Two of these, welded to the ends of a split steel band of 133.8 mm outside diameter, let a 3/8 in bolt clamp the band round a cylinder; that makes 3,000 a year. The bolt is 63.5 mm long, lies along the tangent at the split and pulls with about 3.7 kN, its 14.3 mm hexagon head and its 8.3 mm nut each bearing on one outer end. The split is 5 mm wide and must be free to close. Everything is painted after welding and used outdoors.

A short length of tube already has the hole, so nothing needs drilling. I saw it from mild steel tube, S235, which welds readily to the band, and tumble off the burrs.

The tube is 11/16 in outside with a 3.4 mm wall. Its 10.7 mm bore gives the 9.5 mm bolt more than a millimetre of play, enough for two eyes that are welded slightly out of line. The bolt's chamfered head covers only about 59 mm² of the tube's end, so 3.7 kN presses it with about 63 MPa, well under the steel's yield.

A length of 20 mm gives a good weld along each side, where the round tube and the band form a wedge. Two eyes, the split and the nut take up 53.3 mm of the bolt, so its thread comes right through the nut.

The part in CadQuery (millimetres):

```python
"""Bolt eye."""

import cadquery as cq

INCH = 25.4
EYE_D, EYE_WALL, EYE_L = 11 / 16 * INCH, 3.4, 20

bore = EYE_D - 2 * EYE_WALL
outside = EYE_D
height = EYE_L

ring = cq.Workplane("XY").circle(outside / 2).circle(bore / 2).extrude(height)

result = ring
```
